- Seals one side of an oval air piston against its bore. Another seal handles the other side.
- Bore: 24 x 42 mm, four arcs of R9 and R34.5, tolerance H11, hard anodised.
- Groove in the piston: 4 mm wide, floor 3 mm inside the bore wall all round. The piston's rim stands 0.4 mm inside the wall.
- It must stretch over that rim to get in.
- Pressure from one side, 0.6 to 10 bar, with short peaks near 21 bar.
- Slides 100 mm at up to 1 m/s on grease, -10 to +60 °C.
- Quantity: 12,000 a year.

Pressure comes from one side only and the bore may be 0.16 mm over size, so a lip suits better than a squeezed ring: it follows the wall and is pressed on by the air itself. Nitrile rubber stretches over the rim and stands the grease. It is pressed in an oval mould, since the corners' 9 mm radius would distort a round ring's lips.

The section is a U-cup open toward the air, 3.6 mm wide in the 4 mm groove, so air can get behind its lips. The lips are 0.9 mm thick at their ends. Free, the outer one stands 0.35 mm into the bore wall and the inner one 0.18 mm into the groove's floor. That closes both at low pressure, and covers the 0.08 mm a side that the bore may grow.

The 1.7 mm heel starts level with the piston's rim, 0.4 mm off the wall, so only the lip rubs. The mould parts on the ends of the lips.

The model, in build123d:

```python
"""Piston seal."""

import math
from build123d import *

BORE_W, BORE_H, APEX_R = 24, 42, 9
APEX_Y = BORE_H / 2 - APEX_R
FLANK_R = (APEX_Y**2 + BORE_W**2 / 4 - APEX_R**2) / (BORE_W - 2 * APEX_R)
FLANK_X = FLANK_R - BORE_W / 2
FLANK_ANGLE = math.atan2(APEX_Y, FLANK_X)
PISTON_GAP = 0.4
SEAL_GLAND = 3
LIP_PRESS, LIP_W = 0.35, 0.9  # how far the free outer lip stands into the bore wall (the inner one stands half as far into the groove's floor), and a lip's thickness at its end
PISTON_SEAL_W, PISTON_SEAL_HEEL = 3.6, 1.7


def section(points):
    """A half section in the XZ plane, through (x, z) points."""
    return Face(Wire.make_polygon([(x, 0, z) for x, z in points]))


def round_oval(profile):
    """A section in the XZ plane, with x = 0 on the bore's wall and +x outward, carried once round the oval."""
    flank = math.degrees(FLANK_ANGLE)
    arcs = [((-FLANK_X, 0), FLANK_R, -flank, 2 * flank), ((0, APEX_Y), APEX_R, flank, 180 - 2 * flank)]
    with BuildPart(mode=Mode.PRIVATE) as ring:
        for half in (0, 180):
            for centre, radius, start, span in arcs:
                place = Rot(0, 0, half) * Pos(*centre) * Rot(0, 0, start)
                revolve(place * Pos(radius, 0) * profile, Axis(place.position, (0, 0, 1)), span)
    return ring.part


def piston_seal_section():
    """A U-cup that opens toward +z: heel, outer lip, the hollow, inner lip."""
    outer, inner, middle = LIP_PRESS, -SEAL_GLAND - LIP_PRESS / 2, -SEAL_GLAND / 2
    return [(-SEAL_GLAND, 0), (-PISTON_GAP, 0), (-PISTON_GAP / 2, PISTON_SEAL_HEEL), (outer, PISTON_SEAL_W), (outer - LIP_W, PISTON_SEAL_W),
            (middle + LIP_W / 4, PISTON_SEAL_HEEL), (middle - LIP_W / 4, PISTON_SEAL_HEEL), (inner + LIP_W, PISTON_SEAL_W), (inner, PISTON_SEAL_W)]


ring = round_oval(section(piston_seal_section()))
with BuildPart() as seal:
    add(ring)

result = seal.part
```
